Base plate for a bench shaker, 1,500 a year. Millimetres from the centre, y rearward.

On top:
- Three spindle housings, 24 mm spigots, at (0,-46) and (±55,28), M3 threads at x ±15 from each; their cranks share one platform with 0.15 float.
- Motor, 12 boss, at (0,14), M3 threads at x ±12.5.
- Hinge posts, M3 threads at (±94,77.5) and (±94,84.5); one may take 11 N m from the lid.
- Housing, 3.5 screws at (±120,56) and (±120,-62).
- Cable clip, M3, (36,56).

Underneath:
- Pillars, M4 studs, (±118,71) and (±118,-77).
- By M3 screws: power board at x 60 and 108, y -82 and -10; light fork (30.3,-67.2); clip (77,14); socket panel (64.5,82) and (115.5,82), flange flat behind y 78.

Cables through: 20 mm grommet holes at (104,6) and (85,47); control cable at (47,-78).

Room: x ±130, y -92 to 90. The 6 kg instrument must not creep.

This plate places three spindles, carries everything else and should add weight low down. I make it of 6 mm S235: 25.4 x 17.5 x 0.6 cm x 7.85 g/cm³ = 2.1 kg before holes, a third of the instrument.

The outline is laser cut. The three 24 mm seats are cut small, then bored in the same set-up that taps the threads. The cranks share one platform, so spindles spaced wrongly by more than the float would bind.

Parts underneath screw straight into the plate, which gives 6 mm of thread without nuts. The spindle housings, motor, posts and housing are held by screws from below, through clearance holes.

The post screws sit in counterbores 6 mm wide and 3.2 mm deep. The socket panel's flange lies across the right-hand pair, and proud heads would hold it off. That leaves 2.8 mm of steel under each head.

The plate is zinc plated against rust.

The model, in OpenSCAD:

```openscad
// Chassis.

$fn = 96;
eps = 0.01;

PLATE_T = 6;
M3_CLEAR = 3.4;

function corners(x, y) = [for (sy = [-1, 1], sx = [-1, 1]) [sx * x, sy * y]];
function both_sides(points) = [for (p = points, side = [-1, 1]) [side * p.x, p.y]];

HOUSING_BOSSES = both_sides([[120, 56], [120, -62]]);
POWER_HOLES = corners(36, 24);
POWER_AT = [84, -46];
PILLARS = both_sides([[118, 71], [118, -77]]);
CHASSIS_W = 254;  // it roofs the switch and the socket
CHASSIS_FRONT = -86;
CHASSIS_REAR = 89;
SHAFTS = [[0, -46], [-55, 28], [55, 28]];
MOTOR_AT = [0, 14];  // the motor stretches the belt by a tenth
FLANGE_SCREWS = both_sides([[15, 0]]);
BARREL_SEAT = 24;
MOTOR_BOSS = 12;
MOTOR_SCREWS = both_sides([[12.5, 0]]);
MOTOR_HOLE = MOTOR_BOSS + 0.4;
FORK_ANGLE = -35;
FORK_SCREW = 37;
LEADS_AT = [85, 47];  // the platform's lead comes straight down through here
CABLE_HOLES = [[104, 6], LEADS_AT];
CABLE_HOLE_D = 20;
GAP_X = 47;  // in the chassis' front edge, for the control cable
GAP = [18, 16];
CLIP_SCREW = 8;
HEAD_D = 6;  // counterbores for M3 cap screws
HEAD_DEPTH = 3.2;
SOCKETS_AT = [90, 90];
TAB_SCREWS = both_sides([[25.5, -8]]);  // beside the switch and the socket, for the driver
HINGE_Y = 89;
HINGE_X = 94;
POST_SCREWS = [-11.5, -4.5];
SPINDLE_SCREWS = [for (shaft = SHAFTS, screw = FLANGE_SCREWS) shaft + screw];
POST_HOLES = both_sides([for (y = POST_SCREWS) [HINGE_X, HINGE_Y + y]]);

SCREWS = [
    for (at = POWER_HOLES) POWER_AT + [at.y, at.x],
    for (at = TAB_SCREWS) SOCKETS_AT + at,
    SHAFTS[0] + FORK_SCREW * [cos(FORK_ANGLE), sin(FORK_ANGLE)],
    [28 + CLIP_SCREW, 56],
    [LEADS_AT.x - CLIP_SCREW, 14]
];

module rounded_rectangle(w, h, r) {
    offset(r = r) square([w - 2 * r, h - 2 * r], center = true);
}

module holes(d, places) {
    for (at = places) translate(at) circle(d = d);
}

// The chassis' drilled holes, by their diameter; 3 and 4 are tapped.
module chassis_holes() {
    holes(3, SCREWS);
    holes(4, PILLARS);
    holes(M3_CLEAR, [for (at = MOTOR_SCREWS) MOTOR_AT + at]);
    holes(M3_CLEAR, SPINDLE_SCREWS);
    holes(M3_CLEAR, POST_HOLES);
    holes(4.2, HOUSING_BOSSES);
}

module chassis() {
    difference() {
        linear_extrude(PLATE_T) difference() {
            translate([0, (CHASSIS_FRONT + CHASSIS_REAR) / 2])
                rounded_rectangle(CHASSIS_W, CHASSIS_REAR - CHASSIS_FRONT, 8);
            translate([GAP_X, CHASSIS_FRONT])
                rounded_rectangle(GAP.x, 2 * GAP.y, 5);
            chassis_holes();
            holes(BARREL_SEAT, SHAFTS);
            holes(MOTOR_HOLE, [MOTOR_AT]);
            holes(CABLE_HOLE_D, CABLE_HOLES);
        }
        translate([0, 0, -eps])
            linear_extrude(HEAD_DEPTH + eps) holes(HEAD_D, POST_HOLES);
    }
}

chassis();
```
